- Needed: 400 a year, for the sprung drive wheel of an AGV.
- The part holds the upper eyes of two shocks below a steel frame plate. Measure from its middle.
- Plate: flat underside. Four M6 screws come down through it at ±15 and ±45 mm, on the line of the eyes' axis, and reach 12.3 mm below that face.
- Eyes: axis 13 mm below the plate, centres at ±78.2 mm, each 28 mm wide, with a lined bush of 14 mm bore. They need 0.2 mm of play a side and rock a few degrees.
- Each eye pushes up with 3.0 kN at peak, leaning about 10°.
- Eyes must come off for service and must not work loose from vibration.

An axis 13 mm below the plate suits a 26 mm square bar lying flat against it. Sawn bar is turned only at its ends, and the load presses it onto the plate rather than pulling its screws.

Each end steps down to a 22 mm collar, which stops the eye at 64 mm, then to a 13.96 mm journal. The eye's middle is 14.2 mm from the shoulder, so 3.0 kN bends the root to about 160 MPa. 42CrMo4 bears that, and a 0.8 mm root radius eases the notch.

Beyond the journal an M10 stud takes a washer and nut. They tighten against the journal's end at 92.4 mm, not on the eye, which keeps its play. A 2.5 mm cross hole takes a split pin against loosening. The M6 threads are 15 mm deep.

The model, in CadQuery:

```python
"""Shock bar. Square bar along z; its +y face lies against the plate."""

import math
import cadquery as cq

EDGE, LEAD = 0.5, 1  # broken edge, lead-in chamfer
RUNNING_FIT = 0.04
PITCH = {4: 0.7, 5: 0.8, 6: 1, 8: 1.25, 10: 1.5}
TAP_DRILL = {4: 3.3, 5: 4.2, 6: 5, 8: 6.8}
DRILL_POINT = 140
BAR_SCREW_Y = (-45, -15, 15, 45)
BAR_M = 6
ARM_IN = 29
ARM_T = 28
ARM_OUT = ARM_IN + ARM_T
END_PLAY = 0.2  # a side, at the shocks' eyes
BAR_W = 26
BAR_END = 58
BAR_COLLAR = 22
SPACER_L = 7
JOURNAL_R = 0.8
JOURNAL_EDGE = 0.3
EYE_D = 14
EYE_W = 28
EYE_IN = ARM_OUT + SPACER_L
SHOCK_Y = EYE_IN + END_PLAY + EYE_W / 2
EYE_OUT = SHOCK_Y + EYE_W / 2 + END_PLAY
STUD_M, STUD_END, STUD_RELIEF, STUD_RELIEF_W = 10, 108, 7.7, 2.65
SPLIT_HOLE = 2.5
SPLIT_Y = 104.2
BAR_THREAD = 15


def drilled_depth(size, thread):
    return thread + 3 * PITCH[size]


def tapped_hole(size, thread):
    """A drilled hole from the +y face inward with its point, and its thread at the major diameter."""
    drill, depth = TAP_DRILL[size] / 2, drilled_depth(size, thread)
    point = drill / math.tan(math.radians(DRILL_POINT / 2))
    return (
        cq.Workplane("XY", origin=(0, BAR_W / 2, 0))
        .polyline([(0, 0), (0, -depth - point), (drill, -depth), (drill, -thread), (size / 2, -thread), (size / 2, 0)])
        .close()
        .revolve(360, (0, 0, 0), (0, 1, 0))
    )


# The bar ends, both ways, in a journal for a shock's eye and an M10 stud: (radius, z) of the upper half
journal = (EYE_D - RUNNING_FIT) / 2
half = [
    (BAR_W * 0.75, BAR_END),
    (BAR_COLLAR / 2, BAR_END),
    (BAR_COLLAR / 2, EYE_IN - EDGE),
    (BAR_COLLAR / 2 - EDGE, EYE_IN),
    (journal, EYE_IN),
    (journal, EYE_OUT - JOURNAL_EDGE),
    (journal - JOURNAL_EDGE, EYE_OUT),
    (STUD_RELIEF / 2, EYE_OUT),
    (STUD_RELIEF / 2, EYE_OUT + STUD_RELIEF_W),
    (STUD_M / 2, EYE_OUT + STUD_RELIEF_W),
    (STUD_M / 2, STUD_END - LEAD),
    (STUD_M / 2 - LEAD, STUD_END),
    (0, STUD_END),
]
turned = (
    cq.Workplane("XZ")
    .polyline(half + [(r, -z) for r, z in reversed(half)])
    .close()
    .revolve(360, (0, 0, 0), (0, 1, 0))
)

bar = (
    cq.Workplane("XY")
    .box(BAR_W, BAR_W, 2 * STUD_END)
    .intersect(turned)
    .edges("%CIRCLE")
    .filter(lambda e: e.radius() < EYE_D / 2 and math.isclose(abs(e.Center().z), EYE_IN, abs_tol=1e-4))
    .fillet(JOURNAL_R)
)

screw_hole = tapped_hole(BAR_M, BAR_THREAD)
for y in BAR_SCREW_Y:
    bar = bar.cut(screw_hole.translate((0, 0, y)))

split_holes = (
    cq.Workplane("XZ")
    .pushPoints([(0, SPLIT_Y), (0, -SPLIT_Y)])
    .circle(SPLIT_HOLE / 2)
    .extrude(BAR_W / 2, both=True)
)

result = bar.cut(split_holes)
```
